Each end of a short steel shaft in a toy dog needs a crank that pushes a link and so rocks a pair of legs. Distances are from the shaft's middle, in mm.

The shaft is a 5 mm hexagon across flats. It ends at 19, with an M2.5 thread in its end. Inboard, the neighbour's face is at 13.45. It has a notch 2.2 wide and 1.3 deep, out to 4.8 from the axis, in line with a corner of the hexagon. The crank's throw is 9, and must stand 36.6° clockwise from that notch, seen from outside at either end. The same piece has to serve both ends.

The link is 3 thick and 8.6 wide, with a hole of 4.82. It lies from 21.25 to 24.25 and sweeps across the shaft's axis. A washer and a 2.3 mm self-tapping screw retain it. It turns at 23 rpm; the link's force can reach 140 N when a child forces a leg. We make 200,000 a year.

The link sweeps over the shaft's end, so nothing may stand above the arm. The arm's top is at 21 mm, 0.25 mm below the link, and the M2.5 screw that draws the crank onto the shaft is countersunk flush into it.

Acetal suits a pin that a link turns on, and moulding forms hexagon, pin and arm in one piece. The pin is 4.6 mm across and ends at 24.5, so the washer leaves the link free. At 140 N, acting 1.75 mm above the arm, it bends at 26 MPa, its screw hole included. The arm is 3.2 mm thick and 8 wide.

The hub reaches inward to 13.5 mm and grips 5.5 mm of the hexagon with 0.05 mm of press. It is 9.6 mm across, which leaves about 1.8 mm outside the corners.

A hexagon alone would allow six positions. A dog, 2 mm wide and 1.2 deep, enters the notch and allows one.

CAD program (FreeCAD, mm):

```python
"""Crank. A countersunk screw draws it down on the end of the shaft, under the link's path."""

import math
import FreeCAD as App
import Part
from FreeCAD import Vector

DRAFT = 1
SMALL, LARGE = 2.3, 2.6                     # self-tapping screws
PILOT = {SMALL: 1.8, LARGE: 2.05}
SHOULDER, HIP = (-2, 95), (95, 85)          # x, z
SHOULDER_RANGE, HIP_RANGE = (-15, 45), (-30, 25)        # how far each pair of legs swings, in degrees
PIVOT = {"front": SHOULDER, "rear": HIP}
LEG_RANGE = {"front": SHOULDER_RANGE, "rear": HIP_RANGE}
HEX = 5
HEX_PRESS = 0.05
HEX_GRIP = 8
END_THREAD = 2.5


def polar(at, radius, degrees):
    return at[0] + radius * math.cos(math.radians(degrees)), at[1] + radius * math.sin(math.radians(degrees))


def bearing(a, b):
    return math.degrees(math.atan2(b[1] - a[1], b[0] - a[0]))


CRANK_AT, CRANK_R = (38, 98), 9
ARM_Z = (17.8, 21)
ARM_HUB_D = 9.6
CRANK_W = 8
CRANK_HUB_Z = 13.5
CRANK_SHAFT_END = 19
DOG_R = (3.2, 4.4)
DOG_W = 2
DOG_L = 1.2
SUNK_HEAD = (5.6, 1.55)                     # ISO 10642, M2.5
LINK_PIN_D = 4.6
LINK_PIN_END = 24.5
ROCKER, LINK = {"front": 18.5, "rear": 20.1}, {"front": 40, "rear": 52}


def tan(degrees):
    return math.tan(math.radians(degrees))


def post(at, d, z0, z1, draft=DRAFT):
    """A boss or a core pin: d across at z0, narrowing toward z1 (widening, with a negative draft)."""
    h = abs(z1 - z0)
    return Part.makeCone(d / 2, d / 2 - h * tan(draft), h, Vector(*at, z0), Vector(0, 0, z1 - z0))


def hexagon(flats, turn=0):
    return [polar((0, 0), flats / math.sqrt(3), turn + 60 * k) for k in range(6)]


def meet(a, ra, b, rb, way):
    """Where two circles cross, on that side of the line from a to b."""
    d = math.dist(a, b)
    return polar(a, ra, bearing(a, b) + way * math.degrees(math.acos((d * d + ra * ra - rb * rb) / (2 * d * ra))))


def linkage(kind):
    """Standing: the places of the rocker's pin and of the crank's."""
    way, back = 1 if kind == "front" else -1, LEG_RANGE[kind][0]
    end = meet(PIVOT[kind], ROCKER[kind], CRANK_AT, LINK[kind] + way * CRANK_R, way)
    pin = polar(PIVOT[kind], ROCKER[kind], bearing(PIVOT[kind], end) + back + 0.15)
    return pin, meet(CRANK_AT, CRANK_R, pin, LINK[kind], way)


CRANK_PIN = {kind: linkage(kind)[1] for kind in PIVOT}
CRANK_TURN = {kind: bearing(CRANK_AT, CRANK_PIN[kind]) for kind in PIVOT}
OUTPUT_TURN = (CRANK_TURN["front"] + CRANK_TURN["rear"]) / 2       # halfway between, so that one crank serves both sides


def hex_seat(turn, z=0, fit=-HEX_PRESS):
    """The section of a bore on a hexagon shaft."""
    points = [Vector(x, y, z) for x, y in hexagon(HEX + fit, turn)]
    return Part.Face(Part.makePolygon(points + points[:1]))


def dog(turn, z):
    box = Part.makeBox(DOG_R[1] - DOG_R[0], DOG_W, DOG_L, Vector(DOG_R[0], -DOG_W / 2, z - DOG_L))
    return box.rotated(Vector(0, 0, 0), Vector(0, 0, 1), turn)


def slot(length, width, z):
    """A face with round ends, centred on the origin and on (length, 0)."""
    r = width / 2
    return Part.Face(Part.Wire([
        Part.LineSegment(Vector(0, -r, z), Vector(length, -r, z)).toShape(),
        Part.Arc(Vector(length, -r, z), Vector(length + r, 0, z), Vector(length, r, z)).toShape(),
        Part.LineSegment(Vector(length, r, z), Vector(0, r, z)).toShape(),
        Part.Arc(Vector(0, r, z), Vector(-r, 0, z), Vector(0, -r, z)).toShape(),
    ]))


def arm(length, width, hex_turn, hub_from, hex_to, fit):
    """A crank or a rocker: a hexagon hub, and a pin for the link with a hole for its screw."""
    z0, z1 = ARM_Z
    lever = slot(length, width, z0).extrude(Vector(0, 0, z1 - z0))
    lever = lever.fuse(post((0, 0), ARM_HUB_D, z1, hub_from))
    lever = lever.fuse(Part.makeCylinder(LINK_PIN_D / 2, LINK_PIN_END - z1, Vector(length, 0, z1))).removeSplitter()
    lever = lever.cut(hex_seat(hex_turn, hex_to - HEX_GRIP, fit).extrude(Vector(0, 0, HEX_GRIP)))
    return lever.cut(Part.makeCylinder(PILOT[SMALL] / 2, LINK_PIN_END, Vector(length, 0, 0)))


turn = OUTPUT_TURN - CRANK_TURN["front"]
crank = arm(CRANK_R, CRANK_W, turn, CRANK_HUB_Z, CRANK_SHAFT_END, -HEX_PRESS)
crank = crank.fuse(dog(turn, CRANK_HUB_Z))
top, down = Vector(0, 0, ARM_Z[1]), Vector(0, 0, -1)
crank = crank.cut(Part.makeCylinder(END_THREAD / 2 + 0.1, ARM_Z[1], top, down))
crank = crank.cut(Part.makeCone(SUNK_HEAD[0] / 2, 0, SUNK_HEAD[0] / 2, top, down))

result = crank.removeSplitter()
Part.show(result)
```
